Frame of a hobby servo; it must keep the shafts on centre. 300,000 a year; dry, 65 °C inside. Millimetres: x from the output axis along the centre plane, z from the product's base.

- Outline 40.4×19.8, x −9.9 to 30.5. Covers meet it at z 6.6 and 27.1. 2 mm screws pass at x −7.7 and 28.3, y ±7.7.
- Below, faces at z 20.8: motor Ø17×18 at x 19.75, its upper edge rounded 0.6, boss Ø5×1.2, pinion Ø3.2 and its shaft up to z 24.6; sensor 11×11×5 at x 0, pilot Ø4.5, shaft Ø3 passing upward. Circuit board against z 13.3, screw at (8.2, 5).
- Above: Ø1.5 pins, feet at z 21.4 (x 11, 50 N) and 25.8 (x 20.45); bearing bore Ø5, z 27 to 29.5, x 0, 95 N.
- Gears: x 11, r 7.65, from z 23; x 20.45, r 8.03, from z 24.6, hollow to r 4.1 below z 28.5; x 0, r 8.69, from z 26.9.

Every lower shaft seat belongs in one moulding, so that centres don't depend on a joint. I use PA6-GF30 for stiffness, injection moulded and cored from both sides of a 1.5 mm deck.

The rear pin stands almost over the motor's pinion. A turret of 3.85 mm radius bridges the pinion and holds the pin in a socket 2.6 mm deep. It fits inside the hollow gear, and is cut flat on one side to let the first gear's tips pass.

The bearing slides onto a 4.97 mm spigot, bored for the sensor's shaft. Ribs 3 mm high tie its boss to the walls against the 95 N. The motor has a cradle with about 0.1 mm round the can at the deck, for adhesive.

Two 1.4 mm dowels locate the upper cover. The rim is cut back to 8.4 mm radius round the rear gear, leaving 0.35 mm at its tips. Pin sockets are 0.015 mm tight; their core pins are lapped after the first shots.

CAD program (CadQuery, mm):

```python
"""Middle case. The gear deck, with the motor, potentiometer and board below it."""

from math import pi, radians, tan
import cadquery as cq

LENGTH, WIDTH, CORNER_R = 40.4, 19.8, 0.8
FRONT = -WIDTH / 2
REAR, CENTRE = FRONT + LENGTH, FRONT + LENGTH / 2
DRAFT = 0.5
LOWER_SEAM = 6.6
UPPER_SEAM = 27.1
EDGE_R = 0.2
SCREW_INSET = 2.2
SCREW_CLEAR_D = 2.2
SCREW_PILOT_D = 1.7
SCREW_GRID = (LENGTH - 2 * SCREW_INSET, WIDTH - 2 * SCREW_INSET)
SCREWS = [(CENTRE + i * SCREW_GRID[0] / 2, j * SCREW_GRID[1] / 2) for i in (-1, 1) for j in (-1, 1)]
WALL = 1.1
TOP_WALL = 0.9
ROOF = 1
RIB = 1
POST_R = 2
TOP_TONGUE_T = 0.8
TONGUE_H = 0.7
TONGUE_DRAFT = 7
LEAD_IN, INSIDE_R = 0.3, 0.3
DECK_R, ROOM_R = WALL / 2, 0.7  # the middle case's inside corners: where its walls meet the deck, and each other
TONGUE_LAST = SCREWS[-1][0] - POST_R - ROOM_R
DECK_UNDER = 20.8
DECK = 22.3
DECK_RIB_H = 3
DOWEL_X, DOWEL_Y, DOWEL_D, DOWEL_H, DOWEL_FOOT_R, DOWEL_BOSS_R = 6.5, 8.3, 1.4, 2, 1.2, 1.5
DOWELS = [(DOWEL_X, side * DOWEL_Y) for side in (-1, 1)]
FIT = 0.03
PIN_GRIP = 0.015
PLAY, END_PLAY, FLOAT = 0.1, 0.1, 0.2  # round other moulded fits, at each face of a gear, and behind what a cover shuts in
CRUSH, BEAD_R = 0.1, 0.3  # interference across the potentiometer's crush ribs, and their radius
RIM = TOP_WALL + PLAY + TOP_TONGUE_T  # the middle case's wall above the deck
TIP_GAP, FACE_GAP = 0.25, 0.6
STAGES = [(0.25, 20, 10, 60, 0.4, 0.2), (0.3, 25, 11, 52, 0.25, 0.2), (0.45, 25, 10, 32, 0.2, 0.1), (0.55, 25, 10, 30, 0.2, 0.1)]
CENTRES = [module * (pinion + wheel) / 2 for module, _, pinion, wheel, _, _ in STAGES]
WHEEL_TIP_R = [module * (wheel / 2 + 1 - shift) for module, _, _, wheel, shift, _ in STAGES]
MIDDLE_X = CENTRES[3]
REAR_X, MOTOR_X = MIDDLE_X + CENTRES[1], MIDDLE_X + CENTRES[0]
GEAR1_FACE = 1
GEAR2_FACE = 1.7
GEAR1_Z = 23
GEAR2_Z = GEAR1_Z + GEAR1_FACE + FACE_GAP
OUTPUT_Z = GEAR2_Z + GEAR2_FACE + FACE_GAP
GEAR2_RELIEF_R, TONGUE_BREAK = 8.4, 5  # the rim is relieved round gear 2, 0.35 clear of its tips, and its tongues are broken there
PIN_D, PIN_TOP, MIDDLE_PIN_L, REAR_PIN_L, PIN_CHAMFER, PIN_BOSS_R = 1.5, 37.8, 16.4, 12, 0.2, 1.8
TURRET_R, TURRET_CEILING, TURRET_TOP = 3.85, 25, 28.4
TURRET_FACE = MIDDLE_X + WHEEL_TIP_R[0] + TIP_GAP
LOWER_BEARING, LOWER_BEARING_Z = (5, 8, 2.5), OUTPUT_Z + END_PLAY
RING_RELIEF = 0.2
BOSS_R, BOSS_SHOULDER_R, BOSS_TOP = 3.05, 2.9, LOWER_BEARING_Z + LOWER_BEARING[2] - RING_RELIEF
WHEEL_RELIEF_R = 8.9
MOTOR_D = 17
MOTOR_Z = DECK_UNDER
MOTOR_BOSS_D = 5
MOTOR_BOSS_H = 1.2
CRADLE_R, CRADLE_END_X = MOTOR_D / 2 + 0.17, 15.2  # at its mouth; its draft leaves 0.1 round the can at the deck
POT_SIDE, POT_H, POT_PILOT_D, POT_PILOT_H, POT_RIB_L, POT_RIB_H = 11, 5, 4.5, 0.7, 8, 3
POT_BORE_D = 3.2
POT_BEAD_PITCH = 6
POT_BACK = DECK_UNDER - POT_H
POT_SCREW, BOARD_SCREW = (7.6, -3.6), (8.2, 5)
SHORT_SCREW_L = 5
SCREW_BOSS_R = 1.9
BOARD_Z = 13.3
LEDGE_X, LEDGE_T, LEDGE_REACH = -1.8, 0.9, 1.6


def level(z, x=0, y=0):
    return cq.Workplane("XY", origin=(x, y, z))


def lean(height, angle=DRAFT):
    """How far a drafted wall leans over its height."""
    return height * tan(radians(angle))


def footprint(inset=0.0):
    """The case's outline."""
    return (
        cq.Sketch()
        .push([(CENTRE, 0)])
        .rect(LENGTH - 2 * inset, WIDTH - 2 * inset)
        .reset()
        .vertices()
        .fillet(max(CORNER_R - inset, INSIDE_R))
        .reset()
    )


def room(wall, post_r, corner_r):
    """The room inside the walls and between the screw posts."""
    return (
        cq.Sketch()
        .push([(CENTRE, 0)])
        .rect(LENGTH - 2 * wall, SCREW_GRID[1] - 2 * post_r)
        .rect(SCREW_GRID[0] - 2 * post_r, WIDTH - 2 * wall)
        .reset()
        .clean()
        .vertices("not(<X or >X or <Y or >Y)")
        .fillet(post_r)
        .reset()
        .vertices("<X or >X or <Y or >Y")
        .fillet(corner_r)
        .reset()
    )


def hollow(outline, z, depth, draft, floor_r):
    """The tool for a drafted hollow with a rounded floor; a negative depth runs down."""
    tool = level(z).placeSketch(outline).extrude(abs(depth), taper=draft).faces(">Z").edges().fillet(floor_r)
    return tool if depth > 0 else tool.mirror("XY", (0, 0, z))


def cone(low_r, high_r, bottom, top, x=0, y=0):
    """An upright cone between two levels."""
    return cq.Solid.makeCone(low_r, high_r, top - bottom, cq.Vector(x, y, bottom))


def seat(diameter, depth, lead_in=LEAD_IN, draft=0.0):
    """The tool for a round seat with a lead-in; its mouth is at z = 0 and it runs along +Z."""
    r = diameter / 2
    return (
        cq.Workplane("XZ")
        .polyline([(0, 0), (r + lead_in, 0), (r, lead_in), (r - lean(depth - lead_in, draft), depth), (0, depth)])
        .close()
        .revolve(360, (0, 0), (0, 1))
    )


def spigot(diameter, length):
    """A plain round pilot with a lead-in; it stands on z = 0."""
    return cq.Workplane("XY").circle(diameter / 2).extrude(length).faces(">Z").edges().chamfer(LEAD_IN)


def motor_bore():
    """The bore that pilots the motor and runs on up into the turret; it has flats toward gear 1, where the mould shuts off"""
    r = (MOTOR_BOSS_D + FIT) / 2 + lean(MOTOR_BOSS_H)
    half_flat = r * tan(pi / 8)
    return (
        level(MOTOR_Z, MOTOR_X)
        .moveTo(0, r)
        .lineTo(-half_flat, r)
        .lineTo(-r, half_flat)
        .lineTo(-r, -half_flat)
        .lineTo(-half_flat, -r)
        .lineTo(0, -r)
        .threePointArc((r, 0), (0, r))
        .close()
        .extrude(TURRET_CEILING - MOTOR_Z, taper=DRAFT)
    )


def under_deck():
    """The outlines of the potentiometer's room and the motor's; the motor's cradle parts them"""
    step = lean(BOARD_Z - LOWER_SEAM)
    whole = room(WALL + step, POST_R + step, ROOM_R - step)
    front = (
        whole.copy()
        .push([(MOTOR_X - LENGTH / 2, 0)])
        .rect(LENGTH, LENGTH, mode="i")
        .push([(MOTOR_X, 0)])
        .circle(CRADLE_R + RIB, mode="s")
        .reset()
        .clean()
        .vertices(">X")
        .fillet(ROOM_R)
        .reset()
    )
    rear = (
        whole.copy()
        .push([(CRADLE_END_X + LENGTH / 2, 0)])
        .rect(LENGTH, LENGTH, mode="i")
        .reset()
        .clean()
        .vertices("<X")
        .fillet(ROOM_R)
        .push([(MOTOR_X, 0)])
        .circle(CRADLE_R)
        .reset()
        .clean()
    )
    return front, rear


def over_deck():
    """The room for gears 1 and 2 inside the rim, between the screw posts and the dowels' feet"""
    return (
        footprint(RIM)
        .push(SCREWS)
        .circle(POST_R, mode="s")
        .push(DOWELS)
        .circle(DOWEL_FOOT_R, mode="s")
        .push([(REAR_X, 0)])
        .circle(GEAR2_RELIEF_R)
        .reset()
        .clean()
        .vertices()
        .fillet(ROOM_R)
        .reset()
    )


def board_rib(x, y, length, width):
    """A rib from the board up to the deck; its draft thickens it upward."""
    height = DECK_UNDER - BOARD_Z
    return (
        level(BOARD_Z, x, y)
        .rect(length, width)
        .workplane(offset=height)
        .rect(length + 2 * lean(height), width + 2 * lean(height))
        .loft(ruled=True)
    )


case = level(LOWER_SEAM).placeSketch(footprint()).extrude(UPPER_SEAM - LOWER_SEAM, taper=DRAFT)

# Cored from below in two steps; the step is the motor's cradle
case = case.cut(level(LOWER_SEAM).placeSketch(room(WALL, POST_R, ROOM_R)).extrude(BOARD_Z - LOWER_SEAM, taper=DRAFT))
for outline in under_deck():
    case = case.cut(hollow(outline, BOARD_Z, DECK_UNDER - BOARD_Z, DRAFT, DECK_R))

# The board's ledges and screw boss, and the rib behind the motor
for side in (-1, 1):
    ledge_y = side * (WIDTH - 2 * WALL - LEDGE_REACH + WALL / 2) / 2
    case = case.union(board_rib(LEDGE_X, ledge_y, LEDGE_T, LEDGE_REACH + WALL / 2))
case = case.union(cone(SCREW_BOSS_R, SCREW_BOSS_R + lean(DECK_UNDER - BOARD_Z), BOARD_Z, DECK_UNDER, *BOARD_SCREW))
reach = WIDTH / 2 - WALL / 2 - BOARD_SCREW[1]
case = case.union(board_rib(BOARD_SCREW[0], BOARD_SCREW[1] + reach / 2, LEDGE_T, reach))
reach = REAR - WALL / 2 - MOTOR_X - CRADLE_R
case = case.union(board_rib(MOTOR_X + CRADLE_R + reach / 2, 0, reach, RIB))

# The potentiometer's ribs and screw boss; the boss stops short of its back, so that the head bears there first
case = case.union(cone(SCREW_BOSS_R - lean(POT_H), SCREW_BOSS_R, POT_BACK + END_PLAY, DECK_UNDER, *POT_SCREW))
foot = DECK_UNDER - POT_RIB_H
section = [(0, DECK_UNDER), (0, foot + LEAD_IN), (LEAD_IN, foot), (RIB - PLAY / 2, foot), (RIB, DECK_UNDER)]
for side in (-1, 1):
    case = case.union(
        cq.Workplane("YZ")
        .polyline([(side * (POT_SIDE / 2 + PLAY + y), z) for y, z in section])
        .close()
        .extrude(POT_RIB_L / 2, both=True)
    )
    for x in (-POT_BEAD_PITCH / 2, POT_BEAD_PITCH / 2):
        bead_y = side * (POT_SIDE - CRUSH + 2 * BEAD_R) / 2
        case = case.union(cone(BEAD_R / 3, BEAD_R, foot + LEAD_IN, DECK_UNDER, x, bead_y))

# Gear deck inside a rim, which is relieved round gear 2 and the output wheel
case = case.cut(hollow(over_deck(), UPPER_SEAM, DECK - UPPER_SEAM, DRAFT, DECK_R))
case = case.cut(level(OUTPUT_Z - FACE_GAP).circle(WHEEL_RELIEF_R).extrude(2 * FACE_GAP))

# Dowels that locate the top cover, and tongues that keep its walls flush
for x, y in DOWELS:
    case = case.union(spigot(DOWEL_D, DOWEL_H).translate((x, y, UPPER_SEAM)))
start = DOWEL_X + DOWEL_BOSS_R + INSIDE_R
tongue_y = (WIDTH - 2 * RIM + TOP_TONGUE_T) / 2
tongues = (
    cq.Sketch()
    .push([((start + TONGUE_LAST) / 2, -tongue_y), ((start + TONGUE_LAST) / 2, tongue_y)])
    .rect(TONGUE_LAST - start, TOP_TONGUE_T)
    .push([(REAR - RIM + TOP_TONGUE_T / 2, 0)])
    .rect(TOP_TONGUE_T, SCREW_GRID[1] - 2 * (POST_R + INSIDE_R))
    .push([(REAR_X, 0)])
    .rect(TONGUE_BREAK, WIDTH, mode="s")
    .rect(WIDTH, TONGUE_BREAK, mode="s")
    .reset()
)
case = case.union(level(UPPER_SEAM).placeSketch(tongues).extrude(TONGUE_H, taper=TONGUE_DRAFT))

# Output boss, ribbed to the walls; the lower bearing slides onto its plain spigot
case = case.union(cone(BOSS_R, BOSS_SHOULDER_R, DECK, LOWER_BEARING_Z))
case = case.union(spigot(LOWER_BEARING[0] - FIT, BOSS_TOP - LOWER_BEARING_Z).translate((0, 0, LOWER_BEARING_Z)))
case = case.union(level(DECK).rect(RIB, WIDTH - 2 * WALL).extrude(DECK_RIB_H, taper=DRAFT))
case = case.union(level(DECK, (FRONT + WALL) / 2).rect(-FRONT - WALL, RIB).extrude(DECK_RIB_H, taper=DRAFT))

# Gear 1's thrust pad; the turret, open toward gear 1
case = case.union(level(DECK, MIDDLE_X).circle(PIN_BOSS_R).extrude(GEAR1_Z - END_PLAY - DECK))
turret = (
    cq.Sketch()
    .push([(REAR_X, 0)])
    .circle(TURRET_R)
    .push([(TURRET_FACE + WIDTH / 2, 0)])
    .rect(WIDTH, WIDTH, mode="i")
    .reset()
    .clean()
)
case = case.union(
    level(DECK).placeSketch(turret).extrude(TURRET_TOP - DECK, taper=DRAFT).faces(">Z").edges().chamfer(EDGE_R)
)

# The motor's bore
case = case.cut(motor_bore())
case = case.cut(cone(MOTOR_BOSS_D / 2 + LEAD_IN, MOTOR_BOSS_D / 2 - LEAD_IN, MOTOR_Z, MOTOR_Z + 2 * LEAD_IN, MOTOR_X))

# Plain sockets; the pins are pressed down to their floors
for x, mouth, length in ((MIDDLE_X, GEAR1_Z - END_PLAY, MIDDLE_PIN_L), (REAR_X, TURRET_TOP, REAR_PIN_L)):
    socket = seat(PIN_D - PIN_GRIP, mouth - (PIN_TOP - length), PIN_CHAMFER)
    case = case.cut(socket.rotate((0, 0, 0), (1, 0, 0), 180).translate((x, 0, mouth)))

# The potentiometer's pilot and bore, and the holes for its screw and the board's
case = case.cut(seat(POT_PILOT_D + FIT, POT_PILOT_H + FLOAT).translate((0, 0, DECK_UNDER)))
case = case.cut(cone(POT_BORE_D / 2 + lean(BOSS_TOP - DECK_UNDER), POT_BORE_D / 2, DECK_UNDER, BOSS_TOP))
for place in ((*POT_SCREW, POT_BACK + END_PLAY), (*BOARD_SCREW, BOARD_Z)):
    case = case.cut(seat(SCREW_PILOT_D, SHORT_SCREW_L + ROOF / 2, EDGE_R, DRAFT).translate(place))

# Screw holes, drafted from both ends
half, waist = (UPPER_SEAM - LOWER_SEAM) / 2, SCREW_CLEAR_D / 2
for x, y in SCREWS:
    case = case.cut(cone(waist, waist + lean(half), LOWER_SEAM + half, UPPER_SEAM, x, y))
    case = case.cut(cone(waist + lean(half), waist, LOWER_SEAM, LOWER_SEAM + half, x, y))

result = case
```
